A welding robot turns on its foot through a hollow reducer. This gear takes the motor's drive to the reducer's input sleeve. Heights count from the sleeve's flange face.

- Pinion: 22 teeth, module 2, 20° pressure angle, at 94 mm centres, teeth from 0 to 20 mm.
- Sleeve: Ø69.96 register, rising 22 mm from a Ø104 flange; six M5 threads, 8 mm deep, on Ø88.
- Room: a Ø160 bore with its roof at 21 mm. Nothing may touch the roof.
- Load: the pinion gives 14.3 N m at peak, in both directions.
- Speed: up to 950 rpm, in grease.
- Backlash must stay small for the robot's life.
- Quantity: 400 a year.

The centres fix the tooth count: 2 × 94 / 2 − 22 = 72. The tips then measure Ø148, which leaves 6 mm to the bore all round.

The peak tooth force is 14.3 / 0.022 = 650 N. On a face 16 mm wide that bends a tooth with about 650 / (16 × 2 × 0.43) = 47 MPa. Strength is ample, so wear decides. The gear is hobbed from a turned 16MnCr5 blank and case-hardened, and its Ø70 bore is ground afterwards so that the teeth run true on the register. Each tooth is 0.06 mm thin at the pitch circle for backlash.

A 5 mm screw head on a 16 mm gear would just touch the roof at 21 mm. The six screws therefore sit in counterbores 10 mm across and 7 mm deep, which sink the heads by 2 mm and leave 9 mm of gear under them. The bore has 0.5 mm chamfers to start it on the register.

The model, in CadQuery:

```python
"""Centre gear."""

from math import acos, cos, degrees, pi, radians, sin, tan

import cadquery as cq

LEAD = 0.5  # lead-in chamfer
CLEAR = {5: 5.5}


def polar(r, angle):
    return r * cos(radians(angle)), r * sin(radians(angle))


MODULE = 2
GEAR_TEETH = 72
GEAR_W = 16

BACKLASH, PRESSURE = 0.06, 20
GEAR_BORE = 70


def involute_half(module, teeth, r, backlash=BACKLASH):
    """Half the angle that a tooth takes up at radius r."""
    pitch_r = module * teeth / 2
    base = pitch_r * cos(radians(PRESSURE))
    unroll = lambda a: tan(a) - a
    return degrees((pi * module / 2 - backlash) / (2 * pitch_r) + unroll(radians(PRESSURE)) - unroll(acos(base / max(r, base))))


def gear_outline(teeth):
    """Involute teeth, the first of them on +x."""
    root, tip = MODULE * (teeth / 2 - 1.25), MODULE * (teeth / 2 + 1)
    radii = [root + (tip - root) * k / 4 for k in range(5)]
    halves = [involute_half(MODULE, teeth, r) for r in radii]
    step = 360 / teeth
    wp = cq.Workplane("XY").moveTo(*polar(root, -halves[0]))
    for k in range(teeth):
        middle = k * step
        rising, falling = ([polar(r, middle + way * half) for r, half in zip(radii, halves)] for way in (-1, 1))
        wp = (
            wp.spline(rising[1:], includeCurrent=True)
            .threePointArc(polar(tip, middle), falling[-1])
            .spline(falling[-2::-1], includeCurrent=True)
            .threePointArc(polar(root, middle + step / 2), polar(root, middle + step - halves[0]))
        )
    return wp.close()


result = (
    gear_outline(GEAR_TEETH)
    .extrude(GEAR_W)
    .faces(">Z")
    .workplane(origin=(0, 0, 0))
    .hole(GEAR_BORE)
    .edges("%CIRCLE")
    .edges(cq.selectors.RadiusNthSelector(0))
    .chamfer(LEAD)
    .faces(">Z")
    .workplane(origin=(0, 0, 0))
    .polarArray(88 / 2, 0, 360, 6)
    .cboreHole(CLEAR[5], 10, 7)
)
```
